Job: close one end of a 117 mm pressure tube, carry a clear dome outside it and an electronics tray inside. Zero is the tube's end face, outward positive.

The tube's bore is 113.8 mm for the first 6 mm, then narrows over 2.5 mm to 112 H7. Four 3.4 mm holes pass its wall at -4, at 45, 135, 210 and 330 degrees. The acrylic dome has a flat brim, 118 mm across and 4 thick, 95.3 mm inside at the foot; it sits at +10. A plastic ring with a female M124 x 1.5 thread, 11 mm long from zero, presses the brim down. The tray hangs on four M3 screws at radius 44.5, at 60, 120, 240 and 300 degrees, and its front disc, 100 mm across, lies at -22. It sheds about 28 W through this part.

Sea water presses with 5 bar. The joint is opened for service, and must go back one way only. Yearly need: 400.

Heat and pressure both pass through this piece, so it is 6061-T6, turned from tube and anodised.

The sea pushes it inward with 0.5 x 9,850 = 4.9 kN. A 10 mm head, threaded M124 x 1.5, takes that on the tube's end. The spigot is 111.9 mm, with two grooves for 3.55 mm O-rings: 3 mm of depth squeezes them 15%. They lie beyond the wide mouth, so they pass the screw holes unsqueezed.

Those holes let the sea reach four blind M3 threads, whose uneven spacing allows one position only. The bore is 101 mm, but a band of 99 mm behind the threads leaves 2.3 mm under the drilled holes, or 1.6 mm under a drill's point.

The dome's whole wall stands on a ledge that narrows to 95 mm. A face groove, 1.4 mm deep, takes a 1.8 mm O-ring, and a 1.5 mm high rim centres the brim. At the inner end a 3 mm rim with an 83 mm bore carries the tray and takes its heat.

The model, in CadQuery:

```python
"""Flange."""

import math
import cadquery as cq

HULL_HALF = 162
HULL_BORE = 112  # H7 under the flanges
MOUTH_BORE, MOUTH_DEPTH, LEAD_IN = 113.8, 6, 2.5  # the O-rings pass the screw holes unsqueezed, then a 20 degree cone
LOCK_SCREW_Y, LOCK_TAP, LOCK_SCREW_ANGLES = 158, 4.2, (45, 135, 210, 330)  # uneven, so that a flange fits one way only
M3_CLEAR = 3.4
RING_THREAD = 124
FLANGE_HEAD, FLANGE_SPIGOT, FLANGE_BORE = 10, 22, 101
FLANGE_SEAT_BORE, FLANGE_SEAT = 95, 3  # the dome's whole wall stands on this ledge
FLANGE_RIM_BORE, FLANGE_RIM = 83, 3  # carries the tray
FLANGE_BAND_BORE, FLANGE_BAND = 99, 4  # backs the blind holes of the flange screws, which the sea reaches
FLANGE_BAND_Z = LOCK_SCREW_Y - HULL_HALF - FLANGE_BAND / 2
FLANGE_PLAY = 0.1
HULL_GROOVE_D = 106
HULL_GROOVE_WIDTH = 4.7
HULL_GROOVES = (-13.3, -20)
DOME_GROOVE_D = 106
DOME_GROOVE_WIDTH = 2.5
DOME_GROOVE_DEPTH = 1.4
DOME_FLANGE_D = 118
DOME_PILOT, DOME_PILOT_D = 1.5, 122  # the rim that centres the dome
TIE_ROD_R, TIE_ROD_ANGLES = 44.5, (60, 120, 240, 300)
TIE_RODS = [(TIE_ROD_R * math.cos(math.radians(a)), TIE_ROD_R * math.sin(math.radians(a))) for a in TIE_ROD_ANGLES]


def turned(*corners):
    """A round piece, its half section through corners (diameter, z) or (diameter, z, chamfer)."""
    points = []
    for i, (d, z, *size) in enumerate(corners):
        corner = cq.Vector(d / 2, z)
        if size:
            for other in (corners[i - 1], corners[(i + 1) % len(corners)]):
                along = (cq.Vector(other[0] / 2, other[1]) - corner).normalized()
                points.append(corner + along * size[0])
        else:
            points.append(corner)
    return cq.Workplane("XZ").polyline([(p.x, p.y) for p in points]).close().revolve(360, (0, 0, 0), (0, 1, 0))


def band(bore, outside, z, width):
    """A plain ring or groove."""
    return turned((bore, z), (outside, z), (outside, z + width), (bore, z + width))


def radial(angle, radius, z):
    """A plane square to the radius of a round piece, that looks outward."""
    x, y = math.cos(math.radians(angle)), math.sin(math.radians(angle))
    return cq.Plane(origin=(radius * x, radius * y, z), xDir=(0, 0, 1), normal=(x, y, 0))


spigot, neck, recess, top = HULL_BORE - FLANGE_PLAY, MOUTH_BORE - FLANGE_PLAY, DOME_FLANGE_D + 0.4, FLANGE_HEAD + DOME_PILOT
ledge = FLANGE_HEAD - FLANGE_SEAT
flange = turned((FLANGE_RIM_BORE, -FLANGE_SPIGOT), (spigot, -FLANGE_SPIGOT, 0.6), (spigot, 0.3 - MOUTH_DEPTH - LEAD_IN), (neck, 0.3 - MOUTH_DEPTH),
                (neck, 0), (RING_THREAD, 0, 1), (RING_THREAD, FLANGE_HEAD - 1), (DOME_PILOT_D, FLANGE_HEAD), (DOME_PILOT_D, top, 0.3),
                (recess, top, 0.4), (recess, FLANGE_HEAD), (FLANGE_SEAT_BORE, FLANGE_HEAD, 0.2), (FLANGE_SEAT_BORE, ledge), (FLANGE_BORE, ledge),
                (FLANGE_BORE, FLANGE_RIM - FLANGE_SPIGOT), (FLANGE_RIM_BORE, FLANGE_RIM - FLANGE_SPIGOT))
flange = flange.union(band(FLANGE_BAND_BORE, FLANGE_BORE, FLANGE_BAND_Z, FLANGE_BAND))
for z in HULL_GROOVES:
    flange = flange.cut(band(HULL_GROOVE_D, HULL_BORE, z, HULL_GROOVE_WIDTH))
flange = flange.cut(band(DOME_GROOVE_D, DOME_GROOVE_D + 2 * DOME_GROOVE_WIDTH, FLANGE_HEAD - DOME_GROOVE_DEPTH, DOME_GROOVE_DEPTH))
for a in LOCK_SCREW_ANGLES:  # blind M3, outside the seals
    for radius, depth in ((1.5, LOCK_TAP), (1.25, LOCK_TAP + 0.8)):
        bottom = radial(a, neck / 2 - depth, LOCK_SCREW_Y - HULL_HALF)
        flange = flange.cut(cq.Workplane(bottom).circle(radius).extrude(depth + 1))
flange = flange.cut(
    cq.Workplane("XY", origin=(0, 0, -FLANGE_SPIGOT)).pushPoints(TIE_RODS).circle(M3_CLEAR / 2).extrude(FLANGE_RIM)
)

result = flange
```
